The steered front wheel of a tow tractor hangs in a fork with two legs. I need the leg.

Datum is the wheel's axis. The tyre is 300 in diameter and 88 wide. Bearings and spacers fill 104 mm between the legs, and a fixed 25 mm pin clamps the stack through both. The fork's crown has its underside 162 mm above the axis and is at least 150 mm long there, fore and aft.

Reckon with 5.5 kN down on the wheel under braking, and 2 kN sideways at the floor in a tight turn. The pin's holes must line up, or the bearings run skewed. The floor is often wet. Two per tractor makes 600 a year.

The side load decides the section. Each leg takes half of the 2 kN as shear. With both ends held, it bends by about 1,000 × 81 = 81 N m. The pair also resists the tipping moment, with 2,000 × (150 + 81) / 119 = 3.9 kN of push and pull.

I use 15 mm S355 plate. At the pin the leg is 71 mm wide, 46 after the finished hole, so bending gives about 47 N/mm², and push, pull and weight add some 10. That is low, which suits a welded part that meets door rails.

The leg widens to 124 mm at the crown, where it gives the weld a long base. Its rounded foot ends 34 mm below the axis.

It is laser cut, with the hole at 22 mm. Both holes are bored and reamed in line to 25 only after the fork is welded, because welding would pull finished holes out of line. A hole cut at 25 mm would leave nothing to ream; 22 leaves 1.5 mm all round. Powder coating follows, with the holes and the faces that the pin clamps masked: the coat would keep the pin out, and would creep under the clamp and slacken it.

CAD program (CadQuery, mm):

```python
"""Fork leg."""

import cadquery as cq

FRONT_D = 300
FORK_T = 15
CROWN_Z = 312
PIN_D = 25
BORE_STOCK = 3  # on the hole's diameter, bored and reamed away in the welded fork

rise = CROWN_Z - FRONT_D / 2
leg = (
    cq.Workplane("XY")
    .polyline([(-62, rise), (-30, -34), (30, -34), (62, rise)])
    .close()
    .extrude(FORK_T)
    .edges("|Z")
    .edges("<Y")
    .fillet(28)
    .faces(">Z")
    .workplane(origin=(0, 0, 0))
    .hole(PIN_D - BORE_STOCK)
)

result = leg
```
